A clip that holds one end of a two-part ferrite core shut on its plastic carrier; one sits at each end. Distances along the axis are from the core's joint.

- The core's back is flat, 16.4 x 48.7 mm, 24.7 mm from the joint, and brittle.
- The carrier has a lug on each side wall. The walls are 53.8 mm apart over their outsides. Each lug is 8 mm wide and 0.55 high, with a square catching face at 17.9 mm and a ramp that ends at 19.6.
- The channel for the clip is 17.2 mm wide.
- Press the core with 30 to 70 N, also as it warms and grows.
- Push on by hand in one stroke; come off again by prising.
- Stay within 27.8 mm of the joint. 200,000 a year.

The force has to survive heat growth and core tolerance, so the clip needs spring travel, not just grip. It is 301 stainless spring strip, 0.4 x 15.5 mm, pierced and cropped in a die and then formed.

Two creases, about 15 mm either side of the centre, touch the ferrite. Between them the fitted strip bows, with its crown 1 mm clear of the core, and that bow is the spring. I estimate about 50 N, to be measured. A clip formed to its fitted shape would only touch the core and press with 0 N. So it is formed, and drawn, flat between the creases, with each crease bent by 19° and each corner by 107.5°; fitted, they open to about 18° and 103.5°. The slots stop about 1.7 mm short of catching when the creases meet the core, and pushing the clip on through that travel loads the spring. Until then the corners stand 28.6 mm from the joint; fitted, they come down to about 27.0, within the 27.8. The bends have an inner radius of 1.6 mm, four thicknesses, so that the hard strip doesn't crack.

Each leg has a slot of 10.8 x 2.1 whose edge catches the lug's square face by about 0.4 mm. The clip can wander 0.85 each way in its channel and the slot allows 1.4, so it always finds the lug. The flared tips lead the legs over the lugs and give a hold for prising. Two 2.5 mm holes serve as pilots in the die.

CAD program (FreeCAD, mm):

```python
"""Clip, drawn as formed, where it first rests on the core: pushed home, it bows and its bends open a little."""

from math import cos, radians, sin

import FreeCAD as App
import Part
from FreeCAD import Vector

CORE_W = 48.7
CORE_L = 24.7
END_Y = 27.8
LUG_Y = 17.9
CLIP_T, CLIP_W = 0.4, 15.5
CREASE_R = CORNER_R = 4.5 * CLIP_T  # spring strip needs an inner radius of four thicknesses
CREASE_A, CORNER_A, FLARE_A = 19.0, 107.5, 33.0
BOW_L, ARM_L, LEG_L, FLARE_L = 15.05, 10.0, 7.8, 0.5  # BOW_L: from the centre to a crease, flat until fitted
TRAVEL = 1.7  # from first touching the core to catching the lugs; it loads the spring
CLIP_HOLE_D, CLIP_HOLE_Z = 2.5, 6.6
LATCH_W, LATCH_L, LATCH_R = 10.8, 2.1, 0.3


def clip_line(offset, side):
    """A line at an offset from the middle of the strip, from its centre to the tip of one leg."""

    def along(a):
        return Vector(0, -sin(radians(a)), side * cos(radians(a)))

    def inward(a):
        return Vector(0, -cos(radians(a)), -side * sin(radians(a)))

    start = Vector(-CLIP_W / 2, CORE_L + CLIP_T / 2 + offset, 0)
    point, angle = start + along(0) * BOW_L, 0
    edges = [Part.makeLine(start, point)]
    # each bend and the straight after it; negative bends turn outward
    for radius, turn, length in (
        (-CREASE_R, -CREASE_A, ARM_L),
        (CORNER_R, CORNER_A, LEG_L),
        (-CORNER_R, -FLARE_A, FLARE_L),
    ):
        r = radius + offset
        centre = point + inward(angle) * r
        middle = centre - inward(angle + turn / 2) * r
        angle += turn
        end = centre - inward(angle) * r
        edges.append(Part.Arc(point, middle, end).toShape())
        point = end
        if length:
            point = end + along(angle) * length
            edges.append(Part.makeLine(end, point))
    return edges, point


# once around the strip: out to one tip, back to the centre, then the other leg
edges = []
for side, first, second in ((1, CLIP_T / 2, -CLIP_T / 2), (-1, -CLIP_T / 2, CLIP_T / 2)):
    out, out_tip = clip_line(first, side)
    back, back_tip = clip_line(second, side)
    edges += out + [Part.makeLine(out_tip, back_tip)] + back[::-1]
profile = Part.Face(Part.Wire(edges))
clip = profile.extrude(Vector(CLIP_W, 0, 0))

for z in (CLIP_HOLE_Z, -CLIP_HOLE_Z):
    clip = clip.cut(Part.makeCylinder(CLIP_HOLE_D / 2, END_Y, Vector(0, 0, z), Vector(0, 1, 0)))

latch = Part.makeBox(LATCH_W, LATCH_L, 2 * CORE_W, Vector(-LATCH_W / 2, LUG_Y + TRAVEL, -CORE_W))
latch = latch.makeFillet(LATCH_R, [e for e in latch.Edges if e.Length > CORE_W])
clip = clip.cut(latch)

result = clip
Part.show(result)
```
